A centrifuge rotor sits on its drive through this part, which centres it and passes up to 4 N m at 3,900 rpm under about 3 kN of clamping force. Measured upward from the wide end of the drive cone (32 mm across, 8 degrees a side, 30 mm long), the flat underside of the steel rotor body lies at 35 mm and has a 40 H7 bore, 16.4 mm deep; a 14.8 mm nut comes down through the middle to 43 mm. Four disc magnets, 6 × 3 mm on a 24 mm radius, must face a sensor below, the cone is wiped with ethanol and greased, metal must be spare for balancing, and 3,000 are needed a year.

The cone must stay bare and true, and ethanol must not mark it, so I turn the hub from 17-4PH stainless bar that is bought already aged. No heat treatment then distorts the seat.

A spigot of 40.06 mm js6 goes into the 40 H7 bore with 0.027 to 0.068 mm of interference. It is 16 mm long, 0.4 mm less than the bore, so the 50 mm shoulder seats on the body. A short taper leads it in.

The neck is 50 mm across, but magnet pockets of 6.2 mm reach out to 27.1 mm radius and would break through it. The lower end therefore widens to a 61 mm bell, which leaves 3.4 mm of wall outside them. The bell also gives metal to drill away in balancing. Pockets 3.2 mm deep keep the magnets below the face. Above the cone, a 23.6 mm throat clears the nut.

The model, in OpenSCAD:

```openscad
// Hub. z = 0 is at mid-height of the 40 mm rotor body, 55 mm above the wide end of the drive cone.

$fn = 96;

ARM_H = 40;
TOP = ARM_H / 2;
NECK_D = 50;
NECK_END = -30;
FLARE_D = 53;
FLARE_TOP = -33;
BELL_D = 61;
BELL_TOP = -42;
HUB_END = -56;
SPIGOT_D = 40;
SPIGOT_L = 16;
SPIGOT_FIT = 0.06;
CONE_D = 32;  // seat for the drive cone
CONE_L = 30;
CONE_ANGLE = 8;
THROAT_D = CONE_D - 2 * CONE_L * tan(CONE_ANGLE);
MAGNETS = 4;
MAGNET_AT = 24;
POCKET_D = 6.2;
POCKET_H = 3.2;
eps = 0.01;

SPIGOT_R = (SPIGOT_D + SPIGOT_FIT) / 2;
SPIGOT_TOP = SPIGOT_L - TOP;

// Outlines as corners [r, z]
HUB_OUTSIDE = [
    [SPIGOT_R - 0.5, SPIGOT_TOP],
    [SPIGOT_R, SPIGOT_TOP - 1.5],
    [SPIGOT_R, -TOP],
    [NECK_D / 2, -TOP],
    [NECK_D / 2, NECK_END],
    [FLARE_D / 2, NECK_END],
    [FLARE_D / 2, FLARE_TOP],
    [BELL_D / 2, BELL_TOP],
    [BELL_D / 2, HUB_END + 0.5],
    [BELL_D / 2 - 0.5, HUB_END]
];
HUB_INSIDE = [
    [CONE_D / 2 + 1, HUB_END],
    [CONE_D / 2, HUB_END + 1],
    [THROAT_D / 2, HUB_END + 1 + CONE_L],
    [THROAT_D / 2, SPIGOT_TOP]
];

module hub() {
    difference() {
        rotate_extrude()
            polygon(concat(HUB_OUTSIDE, HUB_INSIDE));
        for (i = [0 : MAGNETS - 1])
            rotate([0, 0, i * 360 / MAGNETS])
                translate([MAGNET_AT, 0, HUB_END - eps])
                    cylinder(d = POCKET_D, h = POCKET_H + eps);
    }
}

hub();
```
